This cover closes a crank drive on the outside of a flat 2.5 mm steel wall and carries the outer bearing of its shaft. Datum: the shaft's axis on the wall's outer face, seen from outside.

The crank swings through the left half-turn at 21 mm radius and reaches 6.25 mm off the wall. The shaft is 14 mm in diameter, with a flat 5.5 mm from its axis that runs on through the cover; the cover's inner face there must stand 8 mm off the wall, where a retaining clip runs against it. A fitter's spanner can put 200 N sideways on the shaft, 17 mm off the wall; the shaft's inner end is held in the wall.

The wall has fixing holes at (-103, 88.5) and (23, 88.5) for 4.8 mm screws, at (-106, 51), (-56, -29), (48, -29) and (48, 29.5) for 3 mm rivets, and at (-35, 14) and (-35, 70) for 5 mm rivets with 2 mm washers under the cover. Two more rivets, at (18, 40.5) and (18, -13.5), hold only parts behind the wall; their heads stand 3 mm off it, under the cover. A hanger begins 97.5 above the shaft. Indoor use, 1,500 a year.

The cover has to be flat at its rim, 2 mm off the wall at two rivets and 8 mm off at the shaft. Only at the top does the step run out through the rim; it leaves a slit 2 mm high and about 110 mm wide under the hanger, too low for a finger. Folding cannot make that stepped form, with a pad closed all round, so it is pressed from 1.5 mm DC01, a drawing steel, then trimmed, pierced and zinc plated.

There are two levels: a low step 2 mm deep, and a pad 8 mm deep over the crank and the two 3 mm rivet heads. Washers fill the step, so the 5 mm rivets clamp solid and do not dent it. The walls slope, 55° from the press direction on the step and 40° on the pad, and the bends all have 3 mm inside radii, so the sheet stretches gently in a shallow draw. The pad stands wholly on the step, which runs on round it as a narrow ledge on the right and below. If the pad rose from the rim's level, its foot radius, 4.5 mm on the face toward the wall, would be only 1.6 mm high and lie buried in the 2 mm step. That would leave a sharp corner along the pad's left side and top, and the sheet would thin and could crack there. On the left the radius ends 0.1 mm short of the washers, which so bear on flat sheet.

The shaft runs in a 14.35 mm hole. With the wall holding the inner end, 200 N at the spanner becomes about 370 N here; on 14 x 1.5 mm that is 18 MPa. A push toward the shaft's flat bears only on the 5.3 mm of width left beside it, at about 46 MPa. Both are acceptable for a shaft that makes half a turn at a time.

CAD program (build123d, mm):

```python
"""Assist cover.

Seen from outside, x is to the right and z up. The wall's outer face is y = 0, and the cover lies toward -y.
The shaft's axis is not at the origin but at ASSIST: x 40, z 107.5.
"""

from math import radians, tan
from build123d import *

SKIN = 1.5
RUN = 0.35
CLEAR3 = 3.2
CLEAR5 = 5.5
ASSIST = (40, 107.5)
STEP_HIGH, PAD_HIGH = 2, 8
COVER_SCREWS = [(-63, 196), (63, 196)]
COVER_RIVETS = [(-66, 158.5), (-16, 78.5), (88, 78.5), (88, 137)]
STEP_RIVET = (5, 177.5)
GUIDES = [(5, 121.5), (58, 148), (58, 94)]
SHAFT_D = 14
COVER_OUTLINE = [(-72, 202, 1), (-72, 152, 1), (-21.5, 152, 34), (-21.5, 72, 1), (94.5, 72, 1), (94.5, 202, 1)]
COVER_HOLES = [(CLEAR5, 0, COVER_SCREWS), (CLEAR3, 0, COVER_RIVETS), (5.2, STEP_HIGH, [GUIDES[0], STEP_RIVET]), (SHAFT_D + RUN, PAD_HIGH, [ASSIST])]


def front(y):
    return Plane.XZ.offset(-y)


def outline(*corners):
    """A polygon in the sketch that is being drawn; a corner is (u, v) or (u, v, radius)."""
    with BuildSketch() as polygon:
        with BuildLine():
            Polyline([corner[:2] for corner in corners], close=True)
        make_face()
        for u, v, radius in (corner for corner in corners if len(corner) == 3):
            fillet(polygon.vertices().sort_by_distance((u, v, 0))[0], radius)
    add(polygon.sketch)


def plate(plane, thick, *corners, mode=Mode.ADD):
    with BuildSketch(plane) as face:
        outline(*corners)
    extrude(face.sketch, thick, dir=plane.z_dir, mode=mode)


def pads(plane, high, size, *points, taper=0, mode=Mode.ADD):
    """Extrudes a circle (diameter) or a rounded rectangle (wide, long, radius) at each point."""
    with BuildSketch(plane) as faces, Locations(*points):
        RectangleRounded(*size) if isinstance(size, tuple) else Circle(size / 2)
    extrude(faces.sketch, high, taper=taper, mode=mode)


def holes(plane, size, *points, reach=6):
    """Cuts through the sheet that lies within reach of the plane."""
    pads(plane.offset(-reach), 2 * reach, size, *points, mode=Mode.SUBTRACT)


def make_cover_form(lift):
    """The solid behind the cover's inner face (lift 0) or outer face (lift SKIN): a low step, and on it a pad over the crank."""
    step = [(-56, 220, 6), (-56, 163, 10), (-11, 159, 36), (-11, 75.7, 12), (75.5, 75.7, 26), (93.3, 100, 20), (45.5, 220, 6)]
    pad = [(14.7, 189, 10), (14.7, 82, 10), (72, 82, 20), (86, 101, 14), (51, 189, 10)]  # 6.3 or more inside the step, for the radii between them
    with BuildPart() as form:
        plate(front(-lift), -20, (-100, 45), (125, 45), (125, 235), (-100, 235))
        for foot, head, taper, corners in ((0, STEP_HIGH, 55, step), (STEP_HIGH, PAD_HIGH, 40, pad)):
            with BuildSketch(front(-lift - foot)):
                outline(*corners)
                if lift:
                    offset(amount=lift * tan(radians(45 - taper / 2)))
            extrude(amount=head - foot, taper=taper)
            fillet(form.faces().filter_by(Axis.Y).sort_by(Axis.Y)[1].inner_wires().edges(), 3 * SKIN - lift)
            fillet(form.edges().group_by(Axis.Y)[0], 2 * SKIN + lift)
    return form.part


with BuildPart() as cover:
    plate(front(1), 12, *COVER_OUTLINE)
    add(make_cover_form(SKIN), mode=Mode.INTERSECT)
    add(make_cover_form(0), mode=Mode.SUBTRACT)
    for d, high, points in COVER_HOLES:
        holes(front(-high), d, *points)

result = cover.part
```
